We need the body of a servo motor, 100,000 a year. Depths run rearward from the mounting face; x is across, y up from the shaft's axis.

Machine side: 60 mm square flange, 50 h7 pilot 3 mm proud, four 5.5 mm holes on a 70 mm circle, M5 socket heads entering from behind.

Inside: 38 mm oil seal, 2 proud to 3 deep; wave washer from 4.2; 32 mm bearing, 5.4 to 14.4; stator 55.09 across, 18.6 to 57.1, held tight, its potted ends reaching 13.2 in front (51.8 across, with a recess at least 38.4 wide down to 14 for the bearing's hub) and 65.1 behind (54.7 across); rear shield at 74.5 with a 55.37 spigot and M3 screws at (-26.6, 16.9) and its quarter turns, reaching in 7.2.

On top, at y 29: a 22 x 33 connector centred 58.6 deep, M2 screws on 15.6 x 28, three live contact legs entering at x -3.8, 0.2 and 4.2, 65.4 to 66.6 deep, and a skirt round their rear, 13.8 wide about x 0.2, 65.4 to 67.6 deep. The legs' arms run forward to 58.25 deep, 0.6 above y 29. Earth contact, 5.6 wide: M2.5 screw at x 12.3, 59.6 deep, on bare metal at y 28.1.

Loads: 382 N at the bearing, 4.45 N m. Washdown.

Flange, body and bearing seat have to share one axis, stay watertight and carry heat to the machine. One die casting in A380 does this without a front joint, and the volume pays for the die.

The outside leans in by 0.55° for draft. Cast faces that matter carry at least 0.25 mm of stock, then are turned: pilot, seal bore, bearing seat, 55 mm stator bore (0.09 mm tight) and a 55.4 mm register for the shield. Paint stays off these faces.

M5 heads reach to 20.5 mm from the centre planes, so the corner channels stand at 20.3. 

M3 threads are 8 mm deep in ears beside the channels. On top, a milled flat at 29 mm leaves 1.5 mm over the stator. The M2 holes are blind, with 0.8 mm of metal left below them, so water that passes a screw stops there. An 11.8 x 14 mm window takes the skirt with 0.1 mm of play behind it and at each side, and the rest of its length keeps metal from under the live arms. A slot 5.8 mm wide keeps the earth contact from turning.

CAD program (CadQuery, mm):

```python
"""Housing. z is 0 on the mounting face and runs forward, so depths are negative; x is to the right as seen from the machine."""

import math
import cadquery as cq

HALF = 30
FLANGE_T, FLANGE_R, FLANGE_EDGE = 7.5, 6, 0.6
PARTING_Z, FLANGE_BEVEL = -0.8, 39
MOUNT_PCD, MOUNT_D, MOUNT_SINK_D = 70, 5.5, 6.5
PILOT_D, PILOT_H = 50, 3
HOUSING_Z = -74.5
HOUSING_DRAFT = 0.55
CHANNEL, ROUND_WALL_R = 20.3, 30.2          # corner channels clear an M5 socket head
SCREW_EAR_R, PLAIN_EAR_R, CHANNEL_R = 3.3, 1.9, 0.5
STOCK = 0.4                                 # on cast faces that are machined
LEAD_IN = 0.4
SEAL_D, SEAL_FLOOR_Z = 38, -3
NOSE_HOLE_D, WASHER_Z = 25, -4.2
FRONT_HUB_R, FRONT_HUB_Z, FRONT_WALL_Z = 18.8, -13.6, -2.8
SEAL_BOSS_R, SEAL_BOSS_Z = 22, -5.5
CORE_DRAFT = 1
REGISTER_D, REGISTER_Z = 55.4, -69.5
SHIELD_SCREW = (-26.6, 16.9)                # one of four, in a pinwheel
SHIELD_THREAD, SHIELD_DRILL = 8, 10
FRONT_BEARING = dict(bore=15, outside=32, width=9, inner=20.4, outer=20.8)
STACK_Z = -18.6
STATOR_D = 55
POWER_Z, PAD_Y = -58.6, 29
BASE_SCREWS = (15.6, 28)
BASE_THREAD, BASE_DRILL = 3.3, 4            # blind, so that no water follows the screws in
PAD, PAD_R = (22.8, 33.8), 2.6
SHROUD_Y = 2.2                              # the connector's plug shroud stands off centre, beside the earth screw
BLADE_X = -1
BLADE_PITCH = 4
PHASE_Y = [SHROUD_Y + BLADE_PITCH * (k - 1.5) for k in range(3)]        # U, V, W
WINDOW, WINDOW_AT, WINDOW_R = (11.8, 14), (-3.2, PHASE_Y[1]), 2.5
EARTH_X = 12.3
EARTH_W = 5.8
EARTH_Y = 28.1
TAP_DRILL = {2: 1.6, 2.5: 2.05, 3: 2.5, 4: 3.3}
DRILL_POINT = 140


def tan(degrees):
    return math.tan(math.radians(degrees))


def polar(radius, degrees):
    return radius * math.cos(math.radians(degrees)), radius * math.sin(math.radians(degrees))


def spun(point, degrees):
    return polar(math.hypot(*point), math.degrees(math.atan2(point[1], point[0])) + degrees)


def pinwheel(point):
    return [spun(point, -90 * k) for k in range(4)]


def turned(*points):
    """A solid of revolution about z, from (radius, z) points."""
    return cq.Workplane("XZ").polyline(points).close().revolve(360, (0, 0, 0), (0, 1, 0))


def drafted(outline, height, angle):
    """An outline drawn up or down from the parting plane by height, its walls leaning in by angle."""
    ends = [outline(PARTING_Z), outline(PARTING_Z + height, abs(height) * tan(angle))]
    return cq.Workplane(obj=cq.Solid.makeLoft(ends, True))


def tapped_hole(size, thread, drill, mouth, way):
    """A tapped hole that enters at z = mouth and runs along way."""
    core, sink = TAP_DRILL[size] / 2, size / 2 + 0.3
    point = drill + core / tan(DRILL_POINT / 2)
    steps = [(0, 0), (sink, 0), (size / 2, 0.3), (size / 2, thread), (core, thread), (core, drill), (0, point)]
    return turned(*[(r, mouth + way * depth) for r, depth in steps]).val()


def flange_outline(z, inset=0.0):
    side = 2 * (HALF - FLANGE_R)
    return cq.Workplane("XY", origin=(0, 0, z)).rect(side, side).offset2D(FLANGE_R - inset).val()


def frame_outline(z, inset=0.0):
    """The section of housing and shield: four flats, and a channel in each corner."""
    half, wall, round_r = HALF - inset, CHANNEL - inset, ROUND_WALL_R - inset
    screw, plain, channel = SCREW_EAR_R - inset, PLAIN_EAR_R - inset, CHANNEL_R + inset
    # The channel's fillet touches the flat wall at x = foot, and the round wall at (u, v)
    foot = math.sqrt((round_r + channel) ** 2 - (wall + channel) ** 2)
    u, v = [c * round_r / (round_r + channel) for c in (foot, wall + channel)]
    corner = [(half, wall - plain), (half - plain, wall), (foot, wall), (u, v),
              (v, u), (wall, foot), (wall, half - screw), (wall - screw, half)]
    outline = cq.Workplane("XY", origin=(0, 0, z)).moveTo(half, screw - wall)
    for k in range(4):
        p = [spun(point, 90 * k) for point in corner]
        outline = (
            outline.lineTo(*p[0])
            .tangentArcPoint(p[1], relative=False)
            .lineTo(*p[2])
            .tangentArcPoint(p[3], relative=False)
            .tangentArcPoint(p[4], relative=False)
            .tangentArcPoint(p[5], relative=False)
            .lineTo(*p[6])
            .tangentArcPoint(p[7], relative=False)
        )
    return outline.close().val()


def housing_core():
    """The cast room: the stator's bore, the bearing hub and the pocket round it."""
    mouth_r = STATOR_D / 2 - 0.25
    floor_r = mouth_r - (FRONT_WALL_Z - HOUSING_Z + STOCK) * tan(CORE_DRAFT)
    seat_r = FRONT_BEARING["outside"] / 2 - STOCK
    core = cq.Workplane("XZ").polyline([
        (0, WASHER_Z), (NOSE_HOLE_D / 2 - 0.5, WASHER_Z), (NOSE_HOLE_D / 2 - 0.4, WASHER_Z - STOCK), (seat_r - 0.5, WASHER_Z - STOCK),
        (seat_r + 0.1, FRONT_HUB_Z), (FRONT_HUB_R, FRONT_HUB_Z), (FRONT_HUB_R + 0.6, SEAL_BOSS_Z - 1.5),
        (SEAL_BOSS_R - 0.3, SEAL_BOSS_Z + 0.5), (SEAL_BOSS_R, FRONT_WALL_Z), (floor_r, FRONT_WALL_Z),
        (mouth_r, HOUSING_Z - STOCK), (0, HOUSING_Z - STOCK)]).close().val()
    core = core.fillet2D(1, [v for v in core.Vertices() if FRONT_HUB_R + 0.1 < v.X < mouth_r - 0.1])
    return cq.Workplane("XZ").newObject([core]).toPending().revolve(360, (0, 0, 0), (0, 1, 0))


def housing_casting():
    root = PILOT_D / 2 + STOCK + 0.2
    return (
        drafted(flange_outline, -FLANGE_T - PARTING_Z, HOUSING_DRAFT)
        .faces("<Z").edges().fillet(FLANGE_EDGE)
        .union(drafted(flange_outline, STOCK - PARTING_Z, FLANGE_BEVEL))
        .union(drafted(frame_outline, HOUSING_Z - STOCK - PARTING_Z, HOUSING_DRAFT))
        .union(turned((0, 0), (root, 0), (root - 0.2, PILOT_H), (0, PILOT_H)))
        # Front core: the seal's bore
        .cut(turned((0, PILOT_H), (SEAL_D / 2 - 0.25, PILOT_H), (SEAL_D / 2 - 0.75, SEAL_FLOOR_Z + STOCK),
                    (NOSE_HOLE_D / 2 - 0.3, SEAL_FLOOR_Z + STOCK), (NOSE_HOLE_D / 2 - 0.5, WASHER_Z), (0, WASHER_Z)))
        .cut(housing_core())
    )


pilot, seal, bore, register = PILOT_D / 2, SEAL_D / 2, STATOR_D / 2, REGISTER_D / 2
seat, hole = FRONT_BEARING["outside"] / 2, NOSE_HOLE_D / 2

# Turned: flange face and pilot; seal bore, bearing seat, stator bore, register and rear face
housing = (
    housing_casting()
    .cut(turned((45, 0), (pilot, 0), (pilot, PILOT_H - LEAD_IN), (pilot - LEAD_IN - 1, PILOT_H + 1), (45, PILOT_H + 1)))
    .cut(turned((0, PILOT_H), (seal + 0.3, PILOT_H), (seal, PILOT_H - 0.8), (seal, SEAL_FLOOR_Z), (hole, SEAL_FLOOR_Z), (hole, WASHER_Z),
                (seat, WASHER_Z), (seat, FRONT_HUB_Z + LEAD_IN), (seat + LEAD_IN, FRONT_HUB_Z), (seat + LEAD_IN, STACK_Z),
                (bore, STACK_Z), (bore, REGISTER_Z + 0.6), (register, REGISTER_Z), (register, HOUSING_Z + 0.8), (register + 0.3, HOUSING_Z),
                (45, HOUSING_Z), (45, HOUSING_Z - 1), (0, HOUSING_Z - 1)))
)

shield_hole = tapped_hole(3, SHIELD_THREAD, SHIELD_DRILL, HOUSING_Z, 1)
housing = (
    housing.copyWorkplane(cq.Workplane("XY"))
    .polarArray(MOUNT_PCD / 2, 45, 360, 4)
    .cskHole(MOUNT_D, MOUNT_SINK_D, 90, depth=FLANGE_T + 1)
    .pushPoints(pinwheel(SHIELD_SCREW))
    .cutEach(lambda loc: shield_hole.moved(loc), useLocalCoords=True)
)

# Milled on top: the connector's seat, the window for the contacts' legs, a bare seat for the earth contact
top = cq.Workplane(cq.Plane((0, PAD_Y, POWER_Z), (0, 0, 1), (0, 1, 0)))     # with the connector's x and y
base_hole = tapped_hole(2, BASE_THREAD, BASE_DRILL, 0, -1)
housing = (
    housing.copyWorkplane(top)
    .rect(PAD[0] - 2 * PAD_R, PAD[1] - 2 * PAD_R)
    .offset2D(PAD_R)
    .cutBlind(2)
    .pushPoints([WINDOW_AT])
    .rect(WINDOW[0] - 2 * WINDOW_R, WINDOW[1] - 2 * WINDOW_R)
    .offset2D(WINDOW_R)
    .cutBlind(-5)
    # From the earth screw into the window
    .pushPoints([(BLADE_X, EARTH_X - EARTH_W / 2)])
    .slot2D(2 * EARTH_W, EARTH_W, 90)
    .cutBlind(EARTH_Y - PAD_Y)
    .rarray(*BASE_SCREWS, 2, 2)
    .cutEach(lambda loc: base_hole.moved(loc), useLocalCoords=True)
    .pushPoints([(BLADE_X, EARTH_X)])
    .hole(2.5, 8)
)

result = housing
```
